Until a purifier is installed, each port must stay closed so that its nitrogen filling remains clean and dry. We need the closure: 4,000 a year. Zero is the front face of a flat metal gasket, 19.8 mm outside and 11.2 mm bore, already lying in the port. Your part seals on it with the standard bead: 14.5 mm circle, 0.4 mm proud, 0.8 mm radius. It screws into the port's nut, whose 7/8-14 UNF thread (22.23 × 1.814 mm) runs from 0.4 mm to the mouth at 13.4 mm. The standard male has a plain nose, 19.4 mm across, over its first 4.8 mm. The sealing load is 16 to 30 kN. The fitter holds your part still with one spanner, so that its bead does not scrape round on the gasket, and turns the nut with another, so both need room. The sealed side touches ultra-clean gas.

This is a standard male end made blind, in one piece so that nothing else can leak. It is turned from hexagon bar of strain-hardened 316L, yield 515 MPa or more, because the bead carries up to 30 kN. At its foot, a ring 1.39 mm wide on the 14.5 mm circle, that is 30,000 / 63 mm² = 475 MPa, only 8% below that yield; annealed 316L would give way at about 170 MPa. At the recess the nose bears 30,000 / 214 mm² = 140 MPa.

The bead, the 19.4 mm nose and the thread are cut in one chucking, which keeps the bead square to the thread. The bead is polished to Ra 0.13 µm. A blind recess, 10.2 mm across and 2.5 mm deep, continues the port's bore.

The thread ends level with the nut's mouth at 13.4 mm. A 19.6 mm neck, 3.5 mm long, then gives the threading tool somewhere to run out and keeps the two spanners apart. The head is 6 mm thick and 23.8 mm across flats, so the bar needs little turning down to the 22.23 mm thread.

The model, in OpenSCAD:

```openscad
// Plug.

$fn = 96;

EDGE = 0.3;
THREAD_D = 22.23;
BORE = 10.2;
BEAD_D = 14.5;
BEAD_H = 0.4;
BEAD_R = 0.8;
MOUTH_TO_BEAD = 14.2;  // a standard male holds by four turns
NOSE_D = 19.4;
NOSE_L = 4.8;
GASKET_T = 0.8;
PLUG_AF = 23.8;
PLUG_HEX_H = 6;
PLUG_NECK_D = 19.6;
PLUG_NECK_L = 3.5;
RECESS_L = 2.5;  // blind end of the bore
PLUG_THREAD_END = MOUTH_TO_BEAD - GASKET_T;
PLUG_HEX_Z = PLUG_THREAD_END + PLUG_NECK_L;
PLUG_L = PLUG_HEX_Z + PLUG_HEX_H;
PLUG_CHAMFER = 15;
eps = 0.01;

function corner_d(af) = af / cos(30);

// Hexagon bar, its corners chamfered down to the flats at both ends.
module hexagon(af, z0, z1, angle) {
    flat = af / 2 - 0.1;
    corner = corner_d(af) / 2 + 0.1;
    drop = (corner - flat) * tan(angle);
    intersection() {
        translate([0, 0, z0])
            cylinder(d = corner_d(af), h = z1 - z0, $fn = 6);
        rotate_extrude()
            polygon([[0, z0], [flat, z0], [corner, z0 + drop],
                     [corner, z1 - drop], [flat, z1], [0, z1]]);
    }
}

// The round sealing bead of a face seal, in profile.
module bead(tip_z) {
    translate([BEAD_D / 2, tip_z + BEAD_R])
        circle(BEAD_R);
}

lead = (THREAD_D - NOSE_D) / 2;
tail = (THREAD_D - PLUG_NECK_D) / 2;

union() {
    rotate_extrude()
        difference() {
            union() {
                // nose, thread and neck
                polygon([
                    [0, BEAD_H],
                    [NOSE_D / 2 - EDGE, BEAD_H],
                    [NOSE_D / 2, BEAD_H + EDGE],
                    [NOSE_D / 2, NOSE_L],
                    [THREAD_D / 2, NOSE_L + lead],
                    [THREAD_D / 2, PLUG_THREAD_END - tail],
                    [PLUG_NECK_D / 2, PLUG_THREAD_END],
                    [PLUG_NECK_D / 2, PLUG_HEX_Z + eps],
                    [0, PLUG_HEX_Z + eps]
                ]);
                bead(0);
            }
            translate([-eps, -eps])
                square([BORE / 2 + eps, RECESS_L + eps]);
        }
    hexagon(PLUG_AF, PLUG_HEX_Z, PLUG_L, PLUG_CHAMFER);
}
```
